Each shoulder gear of a handling robot is driven by a motor without a case. This part is the case, and shuts the gear. Heights z run from the gear's rear face, in mm.

- Gear: flange 93, spigot 56 × 3, O-ring 56 × 1.5; six M5 screws on 82 pass through it into the frame.
- Shaft seal 15 × 24 × 5 from z 4. Bearing 15 × 28 × 7 from z 11, with a circlip behind it.
- Stator 52 × 44 from z 31.5; windings 45 across, 8 longer at each end, needing 2.5 of air. Rotor gap 0.5.
- End shield at z 91: spigot 52, four M3 on 58.
- Outer flange: bore 102, seat at z 12, four M4 on 92.
- Cover bore 72. Leads up to 6 thick and a 14 × 10 socket, centred at z 76, with a 16 × 10 plug 7.5 high, lie on one side; the M5 screws start 30° from it, M3 and M4 45°.
- An M4 earth screw.
- Thrust 82 N; stator torque 0.8 N m.
- 200 a year.

The 0.5 mm rotor gap decides how this is made. Stator bore, bearing seat and circlip groove are turned in one chucking, so they share one axis. It is 6061-T6, left bare, which also gives the earth screw clean metal.

The housing is 64 mm across, a 6 mm wall round the stator. A flat 28 mm from the axis thins this wall to 2 mm, and leaves 36 - 28 = 8 mm inside the cover for the 6 mm leads and the 7.5 mm plug. A notch in the flat takes the stator's socket. The winding room is 50 mm wide, for 2.5 mm of air.

The flange is 12 mm thick. Its gear screws are sunk 8 mm, so 4 mm of metal clamps the gear. A 16 mm wide trough brings the leads over the gear's flange and out past its rim.

The stator stops on a shoulder with its laminations, so its position needs no gauge.

The model, in CadQuery:

```python
"""Motor adapter. Shuts the gear, and houses the stator, the front bearing and the shaft seal. It is the motor's case, and has its own earth screw.
The gear's rear face lies at z = 72 here, so each height is 72 more than in the brief. The leads lie toward -x."""

import math
import cadquery as cq


def polar(radius, angle, start=(0, 0)):
    return (start[0] + radius * math.cos(math.radians(angle)), start[1] + radius * math.sin(math.radians(angle)))


def ring(circle, count, first=0):
    return [polar(circle / 2, first + k * 360 / count) for k in range(count)]


EASY = 0.25
LEAD = 0.5
PITCH = {3: 0.5, 4: 0.7, 5: 0.8, 6: 1, 8: 1.25}
CLEAR = {3: 3.4, 4: 4.5, 5: 5.5, 6: 6.6, 8: 9}
COUNTERBORE = {3: 6.2, 4: 7.5, 5: 9, 6: 11, 8: 15}
MOTOR_PLUG = (16, 10, 7.5)
CABLE_SLOT = 16
GEAR_FLANGE = 93
GEAR_SPIGOT = 56
ADAPTER_FACE = 72
ADAPTER_BACK = 84
GEAR_SCREWS = ring(82, 6, 30)
ADAPTER_D, ADAPTER_FLOOR, ADAPTER_EARTH = 102, 93, (37.3, 108)  # the earth screw's radius and angle
HOUSING_D, HOUSING_FLAT, HOUSING_END, SHIELD_END, SHIELD_SCREWS, LEAD_NOTCH = 64, 28, 163, 168, ring(58, 4, 45), (35.5, 8)
STATOR_D = 52
STACK_Z = (103.5, 147.5)
SOCKET_Z = 148
END_TURNS, WINDING_GAP = (45, 33, 8), 2.5  # outside, bore and height; the air between the 230 V end turns and all metal round them
MOTOR_BEARING = (15, 28, 7, 19.2)
MOTOR_BEARINGS = (83, 158)
SEAL_D = 24
MOTOR_CIRCLIP = (29.4, 1.3, 1.2, -2.9, -4.8)
COVER_SCREWS = ring(92, 4, 45)


def turned_adapter():
    """The stator stops against a shoulder with its laminations. The front bearing locates the rotor, between a shoulder and a circlip."""
    spigot, flange, r, seat, front = GEAR_SPIGOT / 2, (ADAPTER_D - EASY) / 2, HOUSING_D / 2, MOTOR_BEARING[1] / 2, MOTOR_BEARINGS[0]
    room, back, (groove, wide, *_) = END_TURNS[0] / 2 + WINDING_GAP, front + MOTOR_BEARING[2], MOTOR_CIRCLIP
    bore, seal = STATOR_D / 2, SEAL_D / 2
    return (
        cq.Workplane("XZ")  # the shallow step takes an O-ring 56 x 1.5
        .moveTo(spigot + 2.2, ADAPTER_FACE)
        .lineTo(flange - LEAD, ADAPTER_FACE)
        .lineTo(flange, ADAPTER_FACE + LEAD)
        .lineTo(flange, ADAPTER_BACK - LEAD)
        .lineTo(flange - LEAD, ADAPTER_BACK)
        .lineTo(r + 1, ADAPTER_BACK)
        .tangentArcPoint((-1, 1))
        .lineTo(r, HOUSING_END - 0.3)
        .lineTo(r - 0.3, HOUSING_END)
        .lineTo(bore + LEAD, HOUSING_END)
        .lineTo(bore, HOUSING_END - LEAD)
        .lineTo(bore, STACK_Z[0])
        .lineTo(room, STACK_Z[0])
        .lineTo(room, ADAPTER_FLOOR)
        .lineTo(seat + 0.3, ADAPTER_FLOOR)
        .lineTo(seat, ADAPTER_FLOOR - 0.3)
        .lineTo(seat, back + wide)
        .lineTo(groove / 2, back + wide)
        .lineTo(groove / 2, back)
        .lineTo(seat, back)
        .lineTo(seat, front)
        .lineTo(seal, front)
        .lineTo(seal, ADAPTER_FACE + 3.5 + LEAD)
        .lineTo(seal + LEAD, ADAPTER_FACE + 3.5)
        .lineTo(spigot, ADAPTER_FACE + 3.5)
        .lineTo(spigot, ADAPTER_FACE + 1.2)
        .lineTo(spigot + 2.2, ADAPTER_FACE + 1.2)
        .close()
        .revolve(360, (0, 0, 0), (0, 1, 0))
    )


def lead_flat():
    """What is milled off housing and end shield, so that the leads pass inside the cover."""
    return cq.Workplane("XY", origin=(-HOUSING_FLAT - HOUSING_D / 4, 0, ADAPTER_BACK)).box(
        HOUSING_D / 2, HOUSING_D, SHIELD_END, centered=(True, True, False)
    )


def tapped(d, depth):
    """A blind thread, drilled two pitches deeper."""
    drill, end = (d - PITCH[d]) / 2, depth + 2 * PITCH[d]
    return (
        cq.Workplane("XZ")
        .polyline([(0, 0), (d / 2, 0), (d / 2, -depth), (drill, -depth), (drill, -end), (0, -end - drill / math.tan(math.radians(59)))])
        .close()
        .revolve(360, (0, 0, 0), (0, 1, 0))
        .val()
    )


adapter = (
    turned_adapter()
    .cut(lead_flat())
    .copyWorkplane(cq.Workplane("XY", origin=(0, 0, ADAPTER_BACK)))
    .pushPoints(GEAR_SCREWS)
    .cboreHole(CLEAR[5], COUNTERBORE[5], 8)
    .copyWorkplane(cq.Workplane("XY", origin=(0, 0, ADAPTER_BACK)))
    .pushPoints(COVER_SCREWS + [polar(*ADAPTER_EARTH)])
    .hole(4)
)

thread = tapped(3, 8)
adapter = adapter.cut(
    cq.Workplane("XY", origin=(0, 0, HOUSING_END)).pushPoints(SHIELD_SCREWS).eachpoint(lambda place: thread.moved(place), True)
)

for reach, depth in (LEAD_NOTCH, (GEAR_FLANGE / 2, ADAPTER_BACK - ADAPTER_FACE + 5)):  # way for the leads
    adapter = adapter.cut(
        cq.Workplane("YZ", origin=(-reach, 0, ADAPTER_BACK))
        .rect(CABLE_SLOT, 2 * depth)
        .extrude(-GEAR_FLANGE / 2)
        .edges("|X")
        .fillet(4.5)
    )

# the stator's socket slides into this notch
adapter = adapter.cut(
    cq.Workplane("YZ", origin=(-HOUSING_FLAT, 0, HOUSING_END))
    .rect(MOTOR_PLUG[1] + 0.5, 2 * (HOUSING_END - SOCKET_Z) + MOTOR_PLUG[0] + 5)
    .extrude(5)
    .edges("|X")
    .fillet(3.2)
)

result = adapter
```
